Please design the piece that sets the distance between neighbouring pole blocks in a 1000 V disconnector. The blocks are 60 mm wide at 80 mm pitch.

Take the midpoint between two earthed M6 tie rods as datum. The rods run across the switch, 8 mm in front of and behind that point. Each block offers a flat face there, about 35 mm deep and reaching at least 10.7 mm above and below the datum. Round each rod the face has a socket 10 mm in diameter and 3.5 mm deep. Your part has to line the blocks up by these sockets.

Each rod pulls with about 3,300 N. Live copper plates stand 22 mm in front of the datum, so the rods must be enclosed all the way across. The air is at up to 40 °C. Four go into each switch, 20,000 a year.

Two rods press this part with 6,600 N, and it must also hide them from live copper. A closed ring does both. It is 36 x 22 mm outside and 20 mm wide, with 3.5 mm walls. Its end face is about 330 mm², so the pressure is 6,600 / 330 = 20 MPa, which glass-filled polyamide carries. The V0 grade suits a place beside live parts.

A solid piece 20 mm thick would sink and cool slowly in the mould. This one is cored from both ends down to a 2 mm web, where the mould parts.

A tube 10 mm across surrounds each rod and runs 3 mm past both faces as a spigot. The 0.6° draft takes its diameter down to about 9.8 mm there, which gives 0.2 mm of play in the socket. The spigot ends 0.5 mm short of the socket's floor, so the ring always takes the clamping force.

CAD program (build123d, mm):

```python
"""Spacer."""

from build123d import *

PITCH = 80
DRAFT = 0.6
BASE_F = 30
BLOCK_W = 60
LUG_DEEP, SPACER_H, SPACER_WALL, SPACER_WEB = 36, 22, 3.5, 2
SPACER_W = PITCH - BLOCK_W
SPIGOT_D, SPIGOT = 10, 3  # the spacers' spigots locate the blocks; their draft gives 0.2 of play
TIE_F = (22, 38)
M6_HOLE = 6.6

rods = [(f - BASE_F, 0) for f in TIE_F]
with BuildPart() as spacer:
    with BuildSketch():
        RectangleRounded(LUG_DEEP, SPACER_H, 3)
    extrude(amount=SPACER_W / 2, taper=DRAFT)
    with BuildSketch(Plane.XY.offset(SPACER_WEB / 2)):  # cored from both ends
        RectangleRounded(LUG_DEEP - 2 * SPACER_WALL, SPACER_H - 2 * SPACER_WALL, 1.5)
    extrude(amount=SPACER_W / 2, taper=-DRAFT, mode=Mode.SUBTRACT)
    with Locations(*rods):
        Hole(SPIGOT_D / 2 - 1)
    with BuildSketch(), Locations(*rods):
        Circle(SPIGOT_D / 2)
        Circle(M6_HOLE / 2, mode=Mode.SUBTRACT)
    extrude(amount=SPACER_W / 2 + SPIGOT, taper=DRAFT)
    mirror(about=Plane.XY)

result = spacer.part
```
